The play between pinion and rack on a gantry robot is set by sliding the drive toward the rack, to leave 0.03 to 0.1 mm. The drive stands on a plate 15 mm thick, whose edge lies 67.5 mm from the pinion's axis on the side away from the rack. A fixed abutment is needed behind that edge, on the same flat 20 mm steel slide, from which a fitter can push the drive finely and hold the setting. The drive must still be able to back out of the teeth, which engage by 4 mm. Its own screws carry the working force, so only the setting push arrives here. The need is 180 a year.

An M6 screw pushing on the plate's edge is fine enough: a tenth of a turn moves the drive by 0.1 mm, which changes the play by about 0.08 mm. A nut on the screw locks it.

The block for it is a piece of 16 mm square S235 bar, 60 mm long. Its jack thread runs through the middle, 8 mm above the slide, so the screw meets the 15 mm plate near half its height. Two M6 screws, 20 mm to either side, hold the block down and keep it from turning under the push.

I place it 4.5 mm behind the drive's plate. With the drive's own screws out and the jack screw wound back, the pinion then clears the 4 mm of tooth engagement, and the block can stay where it is. On the vertical axis the ram is first let down onto its stop, because the motor's brake holds it only through this pinion. Bar stock already has the right section, so it is only sawn, drilled and tapped.

The model, in CadQuery:

```python
"""Jack block.

Its origin is the middle of its underside, on the slide, 80 mm from the pinion's axis; x points away from the rack.
"""

import cadquery as cq

CLEARANCE = {5: 5.5, 6: 6.6, 8: 9, 10: 11, 12: 13.5, 16: 17.5}

JACK_BLOCK = (16, 60, 16)
JACK_HOLES = {"screws": CLEARANCE[6], "jack": 6}  # diameters

result = (
    cq.Workplane("XY")
    .box(*JACK_BLOCK, centered=(True, True, False))
    .faces(">Z")
    .workplane(centerOption="CenterOfBoundBox")
    .pushPoints([(0, -20), (0, 20)])
    .hole(JACK_HOLES["screws"])
    .faces(">X")
    .workplane(centerOption="CenterOfBoundBox")
    .hole(JACK_HOLES["jack"])
)
```
